- One of four equal sides of a closed square frame in the low stand of a robot arm.
- Datum: centre of the floor plate's upper face. That plate is 312 mm (x) by 372 mm (y).
- Above: a plate 286 mm square, its underside 50 mm up. The robot's M16 screws end in it at x and y ±125, and the frame should support it there.
- Anchor heads, 24 mm across, stand at y ±169 and must stay reachable.
- Load: each M16 pulls or presses with up to 3.5 kN when the arm stops hard.
- The frame is welded to both plates and painted. Shop floor, swarf and oil mist.
- 12,000 a year.

The frame must fill a 50 mm gap, lie under the screws at ±125 and end short of the anchor heads, which begin at 157.

I take S235 rectangular tube, 40 wide, 50 high, with 3 mm walls. It welds readily and is simply sawn to length. With the frame 300 mm outside, each tube covers 110 to 150 from the centre, so the screws sit over it and 7 mm stays free to the anchor heads.

Both ends are mitred at 45°, so a side measures 300 mm outside and 220 inside, and the four close each other's ends. Because the welded frame is then shut, a 5 mm hole in the middle of the inner face lets hot air out.

Strength isn't critical: 3.5 kN on two 3 mm walls, counting only 40 mm of length, is 15 MPa.

CAD program (CadQuery, mm):

```python
"""Riser tube, drawn about its own centre, which lies 130 mm toward -y from the brief's datum and 25 mm above it.

Its +y face looks into the frame; the other three sides are the same tube, turned about the datum by 90 degrees each.
"""

import cadquery as cq

RISER_H = 80
FLOOR_T, TOP_T, FRAME = 10, 20, 300
TUBE_W, TUBE_H, TUBE_WALL, TUBE_R = 40, RISER_H - FLOOR_T - TOP_T, 3, 5
VENT_D = 5


def make_riser_tube():
    stock = cq.Workplane("XY").box(2 * FRAME, TUBE_W, TUBE_H).edges("|X").fillet(TUBE_R)
    inside = (
        cq.Workplane("XY")
        .box(2 * FRAME, TUBE_W - 2 * TUBE_WALL, TUBE_H - 2 * TUBE_WALL)
        .edges("|X")
        .fillet(TUBE_R - TUBE_WALL)
    )
    apex = (FRAME - TUBE_W) / 2
    mitre = (
        cq.Workplane("XY")
        .polyline([(0, apex), (-FRAME, apex - FRAME), (FRAME, apex - FRAME)])
        .close()
        .extrude(TUBE_H, both=True)
    )
    vent = cq.Workplane("XZ", origin=(0, TUBE_W / 2, 0)).circle(VENT_D / 2).extrude(TUBE_WALL + 1)
    return stock.cut(inside).intersect(mitre).cut(vent)


result = make_riser_tube()
```
